The last 12 mm of a servo motor's shaft, below a pulley, must turn the disc of a holding brake. Measured from the shaft's end, the disc lies between 2.5 and 6 mm; it is driven by a 19.1 mm square hole and must slide freely along the axis. The shaft is 14 mm across, with a 5 mm key whose top is 9 mm from the axis. Whatever sits on it has to stay within the brake's 27 mm bore and must not creep along the shaft. The brake holds 0.6 N m and closes at any stop. We make 400 a year; it runs dry, indoors.

The disc needs a square to slide on, and the shaft a keyed bore, so the hub is a short sleeve with a square end. It is 11 mm long in the 12 mm available: 6 mm of square and a 5 mm collar, 26 mm across. The square measures 19 mm over its flats, which leaves the disc 0.1 mm of play.

The way the square points matters. With a flat over the key, only 0.2 mm would be left above the keyway, which reaches 9.3 mm from the axis. I turn the square by 45°, so that a corner lies over the key. The thinnest wall there is then about 1.2 mm.

An M3 set screw in the collar presses on the key and stops the hub from creeping. It sits clear of the square, where it would catch the disc. C45 steel keeps the corners sharp under the disc's knocks. The blank is turned, the flats milled and the keyway broached, and blackening gives light rust protection.

The model, in CadQuery:

```python
"""Lift brake hub. A set screw bears on the key. z = 0 is the square's end, which sits 1 mm up from the shaft's end."""

import math
import cadquery as cq

SHAFT = 14
KEY_W = 5
KEY_TOP = 9
HUB_SET_Z = 8.5
BRAKE_SQUARE, BRAKE_SQUARE_H, BRAKE_SQUARE_D = 19, 6, 26  # a hub's square, which turns its brake's disc
COLLAR_D, COLLAR_H = BRAKE_SQUARE_D, 5  # the collar stands on the square


def brake_hub():
    """Keyed to its shaft; the brake's disc slides on the square."""
    r, collar, end = SHAFT / 2, COLLAR_D / 2, BRAKE_SQUARE_H + COLLAR_H
    blank = (
        cq.Workplane("XZ")
        .polyline([
            (r, 0.3), (r + 0.3, 0), (collar - 0.3, 0), (collar, 0.3),
            (collar, end - 0.3), (collar - 0.3, end), (r + 0.3, end), (r, end - 0.3),
        ])
        .close()
        .revolve(360, (0, 0, 0), (0, 1, 0))
    )
    flats = (
        cq.Workplane("XY")
        .circle(BRAKE_SQUARE_D)
        .polygon(4, BRAKE_SQUARE * math.sqrt(2))
        .extrude(BRAKE_SQUARE_H)
    )
    # Toward +x.
    keyway = cq.Workplane("XY").box(KEY_TOP + 0.3, KEY_W, end, centered=(False, True, False))
    return blank.cut(flats).cut(keyway)


set_screw = cq.Workplane("YZ", origin=(0, 0, HUB_SET_Z)).circle(3 / 2).extrude(COLLAR_D / 2)

result = brake_hub().cut(set_screw)
```
